This piece closes the body of a small poseable toy robot from behind. Positions in mm from the midpoint between the hip balls; x sideways, y back, z up.
- Front half, at y = 0: three spigots, 3.8 across and 0.8 proud, at (x, z) = (±8.2, 26) and (0, 3), each with a hole for a 2 × 6 thread-forming screw (head 3.8 × 1.7).
- 8 mm balls: shoulders at (±14.9, 0, 20.4), 4.6 rods swinging up to 30° off the x axis; hips at (±11.4, 0, 0), 4 mm stems swinging 35° back and 10° sideways.
- Soft cups, 5.8 square, 2.8 to 6.2 from each ball's centre, inward at the shoulders and 25° inward of upright at the hips. The front grips them and backs each with a tongue 4.2 wide, 2.6 past the seam.
- Neck post, to be clamped: 5 mm stem, 7 × 7 × 2 flange at z = 26.9; from the seam the flange tapers 1° a side, to 6.88 × 1.88 at its front and back ends.
- A 70 N pull on a limb must not open the seam.
- Much of the toy's weight sits in the body. Yearly need: 200,000.

I die-cast it in zinc for weight and stiffness, with 0.9 mm walls and 2° of draft on the screw towers, pulled straight back from the seam.

The front already holds the cups, so this half must close over them without pushing them about. Its pockets are 6.0 mm wide, 0.1 mm clear a side, and notches 4.4 mm wide let the front's tongues in.

Each screw runs in a 6.4 mm tower with a 4.1 mm well for the head. The floor under the head is 1.2 mm, which leaves 4.8 mm of the 6 mm screw in the front. Sockets of 4.0 mm take the 3.8 mm spigots, so the spigots set the position and the screws only clamp.

The ball seats are 8.2 mm half spheres. The hip slots reach back only as far as the 35° swing needs, which leaves metal behind the ball. The neck channel is 0.08 mm undersize, so tightening the screws removes the post's play.

The part in CadQuery (millimetres):

```python
"""Torso back."""

import math
import cadquery as cq

SIDES = LEFT, RIGHT = 1, -1  # the robot's own sides, along x
DRAFT = 1
DIE_DRAFT = 2
PLAY = 0.1  # a side, on seats and pilots
HIP_X = 11.4
SHOULDER_X, SHOULDER_Z = 14.9, 20.4  # from the middle of the hips
BALL = 8
STEM = 4
NECK_STEM = 5
CUP_W = 5.8
CUP_MOUTH = 2.8
CUP_BACK = 6.2
BACKSTOP = (4.2, 2.6)  # the front shell backs the cup past the seam
DIE_RIB = 0.8
SHELL_SCREW = (2, 6)
BOSS, TOWER, SCREW_WELL, SPIGOT, SCREW_FLOOR = 4.2, 6.4, 4.1, 0.8, 1.2
CHEST = (16.6, 16.7, 5.4, (2.2, 2), (14, 2.8, 2.2), (13, 2.3, 1))
CHEST_Z, CHEST_TOP, ZINC_WALL = 14.3, 30.5, 0.9  # flat top and wall
PELVIS, PELVIS_Z = (13.5, 6.2, 0.6, (3.5, 2.4), (9.8, 2.3, 1.2), (8.5, 2.2, 0)), 1.5
LOBES = ((12.4, 1, 6.8), (10.6, -0.3, 5.7))  # x, z, radius: outside the hip's slot, and the lip inside it
COLLAR_D, COLLAR_X, SHOULDER_SWING = 11.2, 18.1, 30
TORSO_SCREWS = ((8.2, 26), (-8.2, 26), (0, 3))
HIP_PITCH, HIP_LEAN, HIP_CUP_TILT = 35, 10, 25  # swing of the leg in its slot
FLANGE, FLANGE_Z, FLANGE_R = (7, 7, 2), 26.9, 0.4
NECK_GRIP = 0.08  # stem and flange are so much larger than their seat, which the torso's screws draw shut
ROD = 4.6


def tan(angle):
    return math.tan(math.radians(angle))


def sin(angle):
    return math.sin(math.radians(angle))


def cos(angle):
    return math.cos(math.radians(angle))


def superellipse(angle, full):
    """The point at that angle on a unit curve between a circle (full = 2) and a square."""
    reach = (abs(cos(angle)) ** full + abs(sin(angle)) ** full) ** (-1 / full)
    return reach * cos(angle), reach * sin(angle)


def bulb(form, grow=0, z=0):
    """A rounded body lofted from side to side, larger all round by grow, with its middle at height z."""
    wide, high, rise, (full, plan), front, back = form
    sections = []
    for step in range(-7, 8):
        size, along = superellipse(11 * step, full)
        points = []
        for angle in range(-45, 315, 15):
            deep, side, lift = front if 90 <= angle <= 270 else back
            out, up = superellipse(angle, side)
            y = out * (deep + grow) * (1 - abs(along) ** plan) ** (1 / plan)
            points.append(cq.Vector(along * (wide + grow), y, z + rise * along**2 + size * (up * (high + grow) + lift * abs(out) ** 3)))
        edge = cq.Edge.makeSpline(points, periodic=True, parameters=list(range(len(points) + 1)))
        sections.append(cq.Wire.assembleEdges([edge]))
    return cq.Workplane(obj=cq.Solid.makeLoft(sections))


def cone(at, way, d, length, draft=DRAFT):
    """A round boss or pin, d across at the point and opening along the way."""
    return cq.Solid.makeCone(d / 2, d / 2 + length * tan(draft), length, cq.Vector(*at), cq.Vector(*way))


def rib(x, z, wide, high, tip, root, draft=DRAFT):
    """A drafted block along y: wide by high at y = tip, and thicker at y = root."""
    more, length = abs(root - tip) * tan(draft), abs(root - tip)
    wedge = cq.Workplane().wedge(wide, length, high, -more, -more, wide + more, high + more, centered=(True, False, True))
    if root < tip:
        wedge = wedge.rotate((0, 0, 0), (1, 0, 0), 180)
    return wedge.translate((x, tip, z))


def turned(profile):
    """A body of revolution about z from a closed line of (radius, z)."""
    return cq.Workplane("XZ").polyline(profile).close().revolve(360, (0, 0, 0), (0, 1, 0))


def swing_slot(pitch, lean, ball, stem):
    """Room for a stem that hangs from a ball at the origin and swings backward and sideways."""
    reach, r = 9, stem / 2 + PLAY
    wide = r / cos(lean) + 0.41 * ball * tan(lean)
    outline = cq.Sketch().rect(2 * reach, 2 * wide + 0.3).vertices().fillet(wide - 0.2)
    sideways = cq.Workplane("ZX", origin=(0, 0, r + 0.1 - reach)).placeSketch(outline).extrude(reach, taper=DRAFT)
    return (
        cq.Workplane("YZ")
        .polyline([(-1, 0), (r * cos(pitch), r * sin(pitch)), (r * cos(pitch) + reach * sin(pitch), r * sin(pitch) - reach * cos(pitch)), (reach, -reach), (-1, -reach)])
        .close()
        .extrude(reach, both=True)
        .intersect(sideways)
    )


def cradle(wide, thick, draft):
    """Ribs that carry a friction cup above a ball at the origin, in a pocket of that width."""
    ribs = rib(0, CUP_BACK + thick / 2, wide + 2 * thick - 0.2, thick, 0, 28, draft / 2)
    for x in (-wide / 2 - thick / 2 + 0.1, 0, wide / 2 + thick / 2 - 0.1):
        ribs = ribs.union(rib(x, CUP_BACK / 2 - 0.5, thick, CUP_BACK + 1.8, 0, 28, draft / 2))
    return ribs


def cup_pocket(wide):
    low = CUP_MOUTH - 2 * PLAY
    return rib(0, (low + CUP_BACK) / 2, wide, CUP_BACK - low, CUP_W / 2, -CUP_W)


def ball_seat(ball):
    return cq.Workplane().sphere(ball / 2 + PLAY).rotate((0, 0, 0), (0, 0, 1), 45)


COVERED = CUP_W + 2 * PLAY  # width of a cup's pocket in the shell that doesn't hold it


def screw_well(at, screw, floor, well=SCREW_WELL, deep=20):
    """The recess of a screw's head, open to the back, and the clearance hole through its floor."""
    r = screw[0] / 2 + PLAY
    return (
        cq.Workplane("XY", origin=at)
        .polyline([(0, -floor - 0.5), (r, -floor - 0.5), (r, 0), (well / 2, 0), (well / 2 + deep * tan(DRAFT), deep), (0, deep)])
        .close()
        .revolve(360, (0, 0, 0), (0, 1, 0))
    )


def socket_places():
    """Each ball seat of the torso, with its friction cup along +z."""
    shoulders = [cq.Location((side * SHOULDER_X, 0, SHOULDER_Z), (0, -side * 90, 0)) for side in SIDES]
    return shoulders + [cq.Location((side * HIP_X, 0, 0), (0, -side * HIP_CUP_TILT, 0)) for side in SIDES]


def collar(hand):
    x, r = COLLAR_X, COLLAR_D / 2
    section = (
        cq.Sketch()
        .polygon([(12, 0), (x + 0.25, 0), (x + 0.25, 2), (x - 0.1, r), (12, r + 0.9), (12, 0)])
        .vertices(">>Y[-2]")
        .fillet(1)
    )
    return (
        cq.Workplane("XY")
        .placeSketch(section)
        .revolve(360, (0, 0, 0), (1, 0, 0))
        .rotate((0, 0, 0), (0, 0, 1), 90 - hand * 90)
        .rotate((0, 0, 0), (1, 0, 0), 45)
        .translate((0, 0, SHOULDER_Z))
    )


def lobes(hand):
    """The round end of the pelvis that holds a hip ball."""
    return [
        cq.Workplane()
        .sphere(r)
        .rotate((0, 0, 0), (0, 0, 1), -90)
        .rotate((0, 0, 0), (0, 1, 0), -hand * 45)
        .translate((hand * x, 0, z))
        for x, z, r in LOBES
    ]


def above_top(offset=0):
    """All that lies above the torso's drafted flat top."""
    top = cq.Plane(origin=(0, 0, CHEST_TOP), xDir=(1, 0, 0), normal=(0, tan(DIE_DRAFT), 1))
    return cq.Workplane(top).workplane(offset=offset).box(120, 120, 30, centered=(True, True, False))


def torso_skin():
    skin = bulb(CHEST, 0, CHEST_Z).union(bulb(PELVIS, 0, PELVIS_Z))
    for hand in SIDES:
        skin = skin.union(collar(hand))
        for lobe in lobes(hand):
            skin = skin.union(lobe)
    return skin.cut(above_top())


def torso_room():
    between_hips = rib(0, 0, 2 * (HIP_X - BALL / 2 - PLAY - ZINC_WALL - 12 * tan(DIE_DRAFT)), 20, 12, -1, DIE_DRAFT)
    pelvis = bulb(PELVIS, -ZINC_WALL, PELVIS_Z).intersect(between_hips)
    return bulb(CHEST, -ZINC_WALL, CHEST_Z).union(pelvis).cut(above_top(-ZINC_WALL))


def torso_fittings():
    fittings = rib(0, FLANGE_Z + 1.5, FLANGE[0] + 4, FLANGE[2] + 5, 0, 14, DIE_DRAFT)  # holds the neck post
    for place in socket_places():
        fittings = fittings.union(cradle(COVERED, DIE_RIB, DIE_DRAFT).val().moved(place))
    for hand in SIDES:  # flank that holds the shoulder ball
        fittings = fittings.union(rib(hand * (SHOULDER_X + 1), SHOULDER_Z, 4, 13, 0, 14, DIE_DRAFT))
        fittings = fittings.union(rib(hand * (TORSO_SCREWS[0][0] + 0.7), TORSO_SCREWS[0][1] - BOSS / 2, 1.8, 1.4, 0, 14, DIE_DRAFT))  # ties the boss to the cradle
    fittings = fittings.cut(flange_wedge(14, -NECK_GRIP, 1))
    for x, z in TORSO_SCREWS:
        fittings = fittings.union(cone((x, 0, z), (0, 1, 0), TOWER, 16, DIE_DRAFT))
    return fittings


def flange_wedge(length, grow=0, past=0):
    """One half of the neck post's flange, or of its channel: both taper alike from the seam."""
    less = 2 * length * tan(DRAFT) - grow
    return rib(0, FLANGE_Z, FLANGE[0] - less, FLANGE[2] - less, length, -past)


def neck_hole():
    r, low = (NECK_STEM - NECK_GRIP) / 2, FLANGE_Z + FLANGE[2] / 2
    bore = [(0, low - 0.2), (r + FLANGE_R + 0.2, low - 0.2), (r, low + FLANGE_R), (r, CHEST_TOP - 0.4), (r + 0.3, CHEST_TOP + 0.2), (0, CHEST_TOP + 0.2)]
    return turned(bore).rotate((0, 0, 0), (0, 0, 1), -90)


def torso_sockets():
    """Seats and openings for the five limbs."""
    r = (ROD + PLAY) / 2  # the rod stops on this cone
    flare = turned([(0, 0), (r / cos(SHOULDER_SWING), 0), (r / cos(SHOULDER_SWING) + 5 * tan(SHOULDER_SWING), -5), (0, -5)])
    flare = flare.rotate((0, 0, 0), (0, 0, 1), 45)
    sockets = [cut.val().moved(place) for place in socket_places() for cut in (ball_seat(BALL), cup_pocket(COVERED))]
    sockets += [flare.val().moved(place) for place in socket_places()[:2]]
    sockets += [swing_slot(HIP_PITCH, HIP_LEAN, BALL, STEM).translate((hand * HIP_X, 0, 0)).val() for hand in SIDES]
    return sockets + [neck_hole().val()]


def torso_shell():
    front_half = cq.Workplane().box(120, 60, 120).translate((0, -30, 0))
    shell = torso_skin().cut(torso_room().cut(torso_fittings())).cut(front_half)
    wide, high = BACKSTOP
    notch = rib(0, CUP_BACK + DIE_RIB / 2, wide + 2 * PLAY, DIE_RIB + 0.6, high + PLAY, -1)
    for place in socket_places():  # the front backs the whole of each cup, and the back is notched for it
        shell = shell.cut(notch.val().moved(place))
    for cut in torso_sockets():
        shell = shell.cut(cut)
    return shell


casting = torso_shell()
for x, z in TORSO_SCREWS:
    casting = casting.cut(cone((x, SPIGOT, z), (0, -1, 0), BOSS - 0.4 + 2 * PLAY, 2, DIE_DRAFT))
for x, z in TORSO_SCREWS:
    casting = casting.cut(screw_well((x, SPIGOT + SCREW_FLOOR, z), SHELL_SCREW, SCREW_FLOOR))

result = casting
```
